The tail pipe of our generating set's exhaust rests on a small stand above the radiator. Design the crosspiece between the stand's two legs and the pipe.

Take the pipe's axis as datum; the crosspiece runs level and square to it.

- The pipe is 114.3 mm in diameter and lies on the crosspiece.
- A U-bolt of 6 mm rod holds it down. Its two shanks are 60 mm either side of the axis and end 110 mm below it, threaded M6 for nuts 5.2 mm high.
- The legs are 30 mm square tubes, centred 134 mm either side of the axis. Their tops are 97 mm below it.

The exhaust's front end weighs on it with 170 N; allow 340 N for a jolt on the crane. The pipe is hot in service. One per set, so 40 a year.

The crosspiece needs a flat top for the pipe, a flat underside for the nuts and a good seat on two legs. Square tube gives all of these. I use 40 × 40 × 3 mm in S235, sawn to 385 mm, so that it runs past both legs, and drilled in a jig.

The height of 40 mm fills the space between pipe and legs. It also leaves 13 mm of each U-bolt shank below the tube for the 5.2 mm nut. Between its rounded corners the underside is flat for 32 mm, so the 30 mm legs bear on it fully and can be welded all round.

Load is no concern. In the middle, 340 × 268 / 4 = 23 N m over a section modulus of about 5,000 mm³ is under 5 MPa.

The two holes are 6.6 mm and pass through both walls, 60 mm either side of the middle, so the shanks go straight down.

CAD program (OpenSCAD, mm):

```openscad
// Stand bar. The origin is the middle of the tube, 77.15 mm below the pipe's axis; y runs along the tube and z points up.

$fn = 96;

TUBE_WALL = 3;
TUBE_CORNER = 4;
EXHAUST_PIPE_D = 114.3;
STAND_BAR = 40;
STAND_BAR_L = 385;
CLEARANCE_6 = 6.6;

U_BOLT_Y = [-1, 1] * (EXHAUST_PIPE_D / 2 + 3);

eps = 0.01;

// A square with its corners rounded.
module rounded_square(size, r) {
    offset(r = r)
        square(size - 2 * r, center = true);
}

difference() {
    rotate([90, 0, 0])
        linear_extrude(height = STAND_BAR_L, center = true)
            difference() {
                rounded_square(STAND_BAR, TUBE_CORNER);
                rounded_square(STAND_BAR - 2 * TUBE_WALL, TUBE_CORNER - TUBE_WALL);
            }

    for (y = U_BOLT_Y)
        translate([0, y, 0])
            cylinder(d = CLEARANCE_6, h = STAND_BAR + 2 * eps, center = true);
}
```
